- Carries two small vacuum filters, one above the other, inside the pump housing of a glass lifter.
- It stands on an aluminium tray 4.8 thick, which can be tapped M4 where needed.
- Each filter has a flat 30 x 30 back with two M4 threads, 18 apart on a level line through its centre.
- Filter centres: 17.5 and 49.5 above the tray, one straight above the other.
- Behind the filters' backs there is 29 mm before the next unit.
- Crews unscrew the bowls by hand to clean them and may push with 50 N at the upper filter.
- 300 a year.

Two filters on a common face and a tray at right angles to it call for one bent strip. It is laser-cut from 3.04 mm 5052-H32 sheet, which bends well, with all six holes cut flat and a single fold of 3.5 inside radius.

The strip is 34 wide, 2 mm past the filters on each side, and 64.5 high, level with the top of the upper one. A 50 N push there makes 50 N x 49.5 mm = 2.5 N m at the foot, or 64 MPa across its two screw holes, the weakest section.

The foot points backward, away from the bowls, and is 26 long to stay within the 29 available. Its two screws sit 7 mm from the end, so their washers lie on flat metal, clear of the bend. All holes are 4.5 for M4, which lets the filters be lined up with their hoses before tightening.

The part in build123d (millimetres):

```python
"""Filter holder. The filters' face is y = 0; the foot lies on z = 0."""

from build123d import *

CLEAR = {2.5: 2.9, 3: 3.4, 4: 4.5, 5: 5.5, 6: 6.6, 8: 9, 12: 12.2, 16: 16.5}
tube_z0 = 42.5
filter_x = -359
filter_y = 70
filter_zs = (60, 92)
filter_head = 24
filter_screw = 9
holder_t, holder_r, holder_w, holder_foot, holder_top, holder_screw = 3.04, 3.5, 34, 26, 107, 9
holder_y = filter_y - filter_head / 2
holder_screw_y = holder_y - holder_foot + 7
X, Y, Z = Vector(1, 0, 0), Vector(0, 1, 0), Vector(0, 0, 1)


def aim(at, way=Z, x=None):
    return Plane(Vector(at), x_dir=x, z_dir=way).location


def folded(corners, across, width, t, r):
    """A strip of sheet along corners of its middle line, with inside bend radius r."""
    with BuildPart() as strip:
        with BuildLine() as path:
            FilletPolyline(*corners, radius=r + t / 2)
        with BuildSketch(Plane(Vector(corners[0]), x_dir=across, z_dir=Vector(corners[1]) - Vector(corners[0]))):
            Rectangle(width, t)
        sweep(path=path.line)
    return strip.part


HOLDER_SCREWS = [(filter_x + s * holder_screw, holder_screw_y) for s in (1, -1)]

t = holder_t / 2
with BuildPart() as part:
    add(folded([(0, -holder_foot, t), (0, -t, t), (0, -t, holder_top - tube_z0)], X, holder_w, holder_t, holder_r))
    with Locations(*[(x - filter_x, y - holder_y) for x, y in HOLDER_SCREWS]):
        Hole(CLEAR[4] / 2)
    with Locations(*[aim((s * filter_screw, 0, z - tube_z0), Y) for z in filter_zs for s in (1, -1)]):
        Hole(CLEAR[4] / 2)

result = part.part
```
